- Backs a small toggle latch on an aircraft's thin plastic skin, so that its screws have something to bite in.
- Datum: the latch's lever pivot, seen from above; x runs toward the catch.
- Latch: two 2.2 x 9.5 mm tapping screws at x = -6.5 and -17, through a 0.8 mm steel base.
- Skin: ASA, 1.3 mm thick at two places and 0.8 mm at the other two, nearly flat there. The part sits on its inside.
- Pull: 200 N along the skin toward the catch, 3.6 mm above the skin.
- Opened and closed at every flight; outdoor temperatures.
- 160 a year, one kind for all four places.

A tapping screw would strip out of 0.8 mm of ASA at once. This pad gives it a full length of thread and spreads the pull over a bond.

It is a block of PA12, sintered without a tool, and nylon takes tapping screws well. Through the thinner skin a screw reaches about 7.8 mm into it, so at 8.5 mm thick the tip stays covered. The two pilot holes are 1.7 mm and go right through.

The face is 17.1 x 18 mm, or about 300 mm². The latch's 200 N shears the bond with 0.7 MPa, which epoxy holds easily. The pull's height above the skin tips the latch, but that draws the rear screw with only about 30 N. The block ends 3.3 mm beyond each screw, and its corners are rounded to 2 mm.

The part in build123d (millimetres):

```python
"""Latch pad."""

from build123d import *

TAPPING_PILOT = 1.7
LATCH_SCREWS = ((-6.5, 0), (-17, 0))
LATCH_PAD_T = 8.5


def strip(x0, x1, y0, y1, radius=0.0, mode=Mode.ADD):
    with Locations(((x0 + x1) / 2, (y0 + y1) / 2)):
        if radius:
            RectangleRounded(abs(x1 - x0), abs(y1 - y0), radius, mode=mode)
        else:
            Rectangle(abs(x1 - x0), abs(y1 - y0), mode=mode)


def discs(spots, d, mode=Mode.SUBTRACT):
    with Locations(*spots):
        Circle(d / 2, mode=mode)


spots = LATCH_SCREWS
beyond = 3.3

with BuildPart() as pad:
    with BuildSketch():
        strip(min(spots)[0] - 3.3, max(spots)[0] + beyond, -9, 9, 2)
        discs(spots, TAPPING_PILOT)
    extrude(amount=-LATCH_PAD_T)

result = pad.part
```
